This side of a powered thigh housing holds a 12 mm hip pivot pin at the datum; y runs rearward, z toward the knee. M3 screws of front plate, cover, sensor and guard lie at y −67 (z 15, 65, 115), −13 (58, 100, 148), 11 (±26), −15 (−10, 12) and 3 (30); bulkhead and spacer take M6 at (−45, 136) and (−45, 174) and M4 at (−14, 136); a 6 mm stop pin sits at (46.6, 5.8), a 3 mm dowel at (−18, 64), and 3 mm band pegs 59 mm from (−8, 0) at 195, 270 and 345°. The knee housing slides along it, 370 to 490 mm between axes in 5 mm steps, with a 28.4 mm groove at y −47, M6 bolts at y −53.5 (136 and 183 mm from the knee) and four 3 mm pins at y −46 (131 to 146 mm), passing 3.8 kN and 50 N m; 100 a year.

The plate has to be housing wall and telescoping link at once, so I make it in one piece: a round end about the pivot, and a 28 mm tongue that reaches 365 mm from the axis. It is laser-cut from 4 mm 7075-T6. The small holes are drilled and the pivot is reamed, because they locate pins.

A 6.4 mm slot lets the two bolts pass, and its ends limit the travel. Beside it runs a row of 28 holes, 5 mm apart, so that the four pins find holes at each of the 25 steps. With 3 mm of pin in the plate, 3.8 kN presses the holes with 3,800 / (4 x 3 x 3) = 106 MPa. At the section through slot and hole, 50 N m bends the tongue with about 140 MPa, and 3.8 kN along it adds 3,800 / (18.5 x 4) = 51 MPa. This alloy carries the sum, about 190 MPa, easily. A scale is cut along the tongue's rear edge, so the therapist can read the length.

CAD program (FreeCAD, mm):

```python
"""Hip plate left. Side plate of the hip drive. Its slotted tongue slides in the knee plate and carries the thigh scale, with a hole for every step along its middle."""

import math
import FreeCAD as App
import Part
from FreeCAD import Vector

X = Vector(1, 0, 0)
THIGH_RANGE = (370, 490)
HIP_RANGE = (-21, 108)
INNER = 25
PLATE = 4
FRONT = -72
END_Y = -8
END_R = 64
PLATE_REAR = -5
LENGTH = {"hip": 180, "knee": 189}
SKIRT = 34  # where the rear cover begins
COVER_Y = -13
COVER_SCREWS = (58, 100, 148)
EDGE_Y, EDGE_SCREWS = -67, (15, 65, 115)
TONGUE_Y = -47
TONGUE_W = 28
CLAMP_Y = -53.5
TIE_SCREW_Y = -45
STEP = 5
THIGH_LOCK_AT = (-51, 138.5)
LOCK_PIN = (3, 10)
LOCK_PIN_Y = -46
LOCK_PINS = 4
PIN_HOLE = LOCK_PIN[0] + 0.1
SLOT_W = 6.4
ROUND_NECK = 6
SPACER_T = 12
PEG_R, PEG_D, PEG_ANGLES = 59, 3, (195, 270, 345)
GUARD, GUARD_SCREWS = (12.5, -22, 28, -18, 40), ((-15, -10), (-15, 12), (3, 30))  # thickness, y and z extent
HIP_SEAM = (-62, GUARD[3])  # the line over the guard
NECK_W = 32
PIVOT_D = 12
BULKHEAD = 128
BULKHEAD_T = 16
BULKHEAD_SCREWS = (-27, -14)
STOP_D, STOP_END, STOP_R, OVERRUN = 10, 6, 47, 1.5  # the stop pin behind the neck; OVERRUN: degrees past the range
BRIDGE_Y = -21
BRIDGE_T = 6
BRIDGE_PIN_Z = 64
READER_SCREWS = ((11, -26), (11, 26))
BULKHEAD_MID = BULKHEAD + BULKHEAD_T / 2
CLAMPS = (BULKHEAD_MID, LENGTH["knee"] - SPACER_T / 2)
ARM_SLOPE = 48
CLEAR = {3: 3.4, 4: 4.5, 5: 5.5, 6: 6.6, 8: 9}


def polar(radius, degrees, centre=(0, 0)):
    return centre[0] + radius * math.cos(math.radians(degrees)), centre[1] + radius * math.sin(math.radians(degrees))


def outline(*pieces):
    """A closed face on the plate's inside. A piece is a corner (y, z) or an arc (centre, radius, from, to); lines join them."""
    spans = []
    for piece in pieces:
        if len(piece) == 2:
            spans.append([Vector(INNER, *piece)])
        else:
            centre, radius, a, b = piece
            spans.append([Vector(INNER, *polar(radius, angle, centre)) for angle in (a, (a + b) / 2, b)])
    edges = []
    for span, following in zip(spans, spans[1:] + spans[:1]):
        if len(span) == 3:
            edges.append(Part.Arc(*span).toShape())
        edges.append(Part.LineSegment(span[-1], following[0]).toShape())
    return Part.Face(Part.Wire(edges))


def block(xs, ys, zs):
    return Part.makeBox(*(abs(b - a) for a, b in (xs, ys, zs)), Vector(min(xs), min(ys), min(zs)))


def drilled(d, depth, places):
    return [Part.makeCylinder(d / 2, depth, Vector(*place), -X) for place in places]


def bored(d, depth, places, lead_in=0.5):
    """A hole with a 90 degree chamfer at its mouth."""
    mouths = [Part.makeCone(d / 2 + lead_in, d / 2, lead_in, Vector(*place), -X) for place in places]
    return drilled(d, depth, places) + mouths


def countersunk(size, depth, places):
    return bored(CLEAR[size], depth, places, (2.24 * size - CLEAR[size]) / 2)  # ISO 10642


def stop_place():
    """The steel pin that the back of the lever's neck meets just past its range. The other end of the range is the nut's buffer, out of the fingers' reach."""
    return polar(STOP_R, neck_range()[1] - 90 + OVERRUN + math.degrees(math.asin((NECK_W + STOP_D) / 2 / STOP_R)))


def side_holes(face):
    """The holes that hip and knee plates share; face is the x of the plate's outside."""
    holes = drilled(PIVOT_D, face, [(face, 0, 0)])
    holes += countersunk(3, face, [(face, EDGE_Y, z) for z in EDGE_SCREWS] + [(face, *at) for at in READER_SCREWS])
    holes += countersunk(4, face, [(face, BULKHEAD_SCREWS[1], BULKHEAD_MID)])
    holes += drilled(3, face, [(face, COVER_Y, z) for z in COVER_SCREWS])
    holes += drilled(STOP_END, face, [(face, *stop_place())])
    holes += drilled(PIN_HOLE, face, [(face, BRIDGE_Y + BRIDGE_T / 2, BRIDGE_PIN_Z)])
    holes += drilled(PEG_D + 0.2, face, [(face, *polar(PEG_R, a, (END_Y, 0))) for a in PEG_ANGLES])
    return holes


THIGH_TICKS = [setting - LENGTH["knee"] for setting in range(THIGH_RANGE[0] + STEP, THIGH_RANGE[1] + 1, STEP)]
LOCK_PIN_Z = [THIGH_LOCK_AT[1] + (k - (LOCK_PINS - 1) / 2) * STEP for k in range(LOCK_PINS)]
THIGH_HOLES = [setting - LOCK_PIN_Z[-1] for setting in range(THIGH_RANGE[0], THIGH_RANGE[1] + LOCK_PINS * STEP, STEP)]


def neck_range():
    """How far the lever's neck swings, from -z toward the rear."""
    return ARM_SLOPE - HIP_RANGE[1], ARM_SLOPE - HIP_RANGE[0]


face, shortest, longest = INNER + PLATE, THIGH_RANGE[0] - CLAMPS[1], THIGH_RANGE[1] - CLAMPS[0]
front, rear, tip = TONGUE_Y - TONGUE_W / 2, TONGUE_Y + TONGUE_W / 2, longest + 11
end, top = (END_Y, 0), LENGTH["hip"]

# The round end, the straight part ahead of the motor and the tongue
profile = outline(
    (end, END_R, 180, 360 + math.degrees(math.asin(SKIRT / END_R))),
    ((22 + 4, SKIRT + 4), 4, 270, 180),
    (end, END_R, math.degrees(math.acos((22 - END_Y) / END_R)), math.degrees(math.acos((PLATE_REAR - END_Y) / END_R))),
    ((PLATE_REAR - 3, top - 3), 3, 0, 90),
    (rear, top),
    ((rear - 5, tip - 5), 5, 0, 90),
    ((front + 5, tip - 5), 5, 90, 180),
    (front, top),
    (FRONT, top),
)
slot_end = (longest - shortest + ROUND_NECK - SLOT_W) / 2
slot_mid = (shortest + longest) / 2
slot = outline(
    ((CLAMP_Y, slot_mid + slot_end), SLOT_W / 2, 0, 180),
    ((CLAMP_Y, slot_mid - slot_end), SLOT_W / 2, 180, 360),
)
plate = profile.extrude(X * PLATE).cut(slot.extrude(X * PLATE))

cuts = side_holes(face)
cuts += drilled(CLEAR[6], PLATE, [(face, TIE_SCREW_Y, z) for z in (BULKHEAD_MID, LENGTH["hip"] - SPACER_T / 2)])
cuts += drilled(3, PLATE, [(face, *at) for at in GUARD_SCREWS])
cuts += drilled(PIN_HOLE, PLATE, [(face, LOCK_PIN_Y, z) for z in THIGH_HOLES])
cuts.append(block((face - 0.3, face), (-0.15, 0.15), HIP_SEAM))
cuts += [block((face - 0.3, face + 0.3), (rear - 8, rear - 2), (z - 0.15, z + 0.15)) for z in THIGH_TICKS]

result = plate.cut(cuts).removeSplitter()
Part.show(result)
```
